This toothed bar lets a motor carriage pull itself along a welding rail, even up a wall, with 400 N in normal running and 600 N at the peak. It lies in a groove 10.2 mm wide and 4.7 mm deep along the rail's top; from the groove's floor, the axis of a 20-tooth pinion of module 1.5 and 20° pressure angle, 12 mm wide, stands 23.5 mm up, and seven M4 screws come from below at 49-tooth spacing about the middle, reaching 6.2 mm above the floor. The rail is 318 tooth pitches long and the next one butts against it, so the pinion must cross the joint without a step; grit and spatter fall on the teeth, and 300 bars are needed a year.

The pinion's pitch radius is 15 mm, so the pitch line lies 8.5 mm above the groove's floor and the tips at 10 mm. A bright 10 mm square bar of C45 gives that height without milling its faces, and fits the groove with 0.1 mm each side.

The teeth are 3.375 mm deep and leave 6.6 mm of solid bar, just more than the screws' 6.2 mm. The threads are cut in a jig before the teeth. They come up in the middle of tooth gaps, because each screw is a whole number of pitches from the centre. Each thread runs right through and, at 4 mm, is wider than the gap, which measures 1.0 mm at the root and 3.4 mm at the tips, so it notches the teeth on either side. At the root that takes 3.9 mm of a tooth's 10 mm width.

Both ends are cut in the middle of a gap, so two butted bars make one full gap.

A tooth is 3.7 mm thick at the root. With 600 N at its tip, bending is 600 × 3.375 / (10 × 3.72² / 6) = 88 MPa. Beside a screw, counting only the 6.1 mm of width that the thread leaves, it is 144 MPa. Both are far below C45's yield, so bending asks for no hardening. The flanks press on the pinion's with about 680 MPa at 600 N, and 820 MPa beside a screw. Unhardened C45 would pit under that in endless running, but each tooth meets the pinion only once a pass, so the bar stays soft. Grit will still wear it, and a worn bar is unscrewed from below and replaced. Zinc plating keeps off workshop rust.

The model, in build123d:

```python
"""Rack."""

from math import pi, radians, tan
from build123d import *

X = Vector(1, 0, 0)
Y = Vector(0, 1, 0)
Z = Vector(0, 0, 1)
CUT = Mode.SUBTRACT
LOW = (Align.CENTER, Align.CENTER, Align.MIN)


def span(size, middle=0):
    return middle - size / 2, middle + size / 2


MODULE, RACK_TEETH = 1.5, 318
RACK_PITCH = pi * MODULE
RAIL_L = RACK_TEETH * RACK_PITCH  # 1500 nominal: whole teeth, so that sections join in pitch
RACK = 10
RACK_SCREWS = [49 * k * RACK_PITCH for k in range(-3, 4)]


def seat(at, way, across=None):
    """A place whose z points along way."""
    return Location(Plane(Vector(at), x_dir=across, z_dir=way))


def boss(points, way, d, length, mode=Mode.ADD):
    with Locations(*[seat(p, way) for p in points]):
        Cylinder(d / 2, length, align=LOW, mode=mode)


def drill(points, way, d, depth):
    boss(points, way, d, depth, CUT)


def outline(points, plane=Plane.XY):
    """A sketch through corners (u, v) or (u, v, radius)."""
    with BuildSketch(plane, mode=Mode.PRIVATE) as sketch:
        with BuildLine():
            Polyline([p[:2] for p in points], close=True)
        make_face()
        for u, v, radius in (p for p in points if len(p) == 3 and p[2]):
            fillet(sketch.vertices().sort_by_distance((u, v, 0))[0], radius)
    return sketch.sketch


def prism(axis, points, start, end, mode=Mode.ADD):
    """An outline extruded along an axis. Its corners are (y, z) along X, (x, z) along Y and (x, y) along Z."""
    plane = Plane.YZ.offset(start) if axis == X else Plane.XZ.offset(-start) if axis == Y else Plane.XY.offset(start)
    extrude(outline(points, plane), end - start, dir=axis, mode=mode)


def mirrored(points):
    """A half outline and its mirror image in u."""
    return points + [(-p[0], *p[1:]) for p in reversed(points)]


lean, deep = tan(radians(20)), 2.25 * MODULE
low, high = RACK_PITCH / 4 - 1.25 * MODULE * lean, RACK_PITCH / 4 + MODULE * lean
tooth = [(low, RACK - deep), (high, RACK), (RACK_PITCH - high, RACK), (RACK_PITCH - low, RACK - deep)]
teeth = [(k * RACK_PITCH + x - RAIL_L / 2, z) for k in range(RACK_TEETH) for x, z in tooth]
with BuildPart() as rack:
    prism(Y, teeth + mirrored([(RAIL_L / 2, RACK - deep), (RAIL_L / 2, 0)]), *span(RACK))
    drill([(x, 0, 0) for x in RACK_SCREWS], Z, 4, RACK)

result = rack.part
```
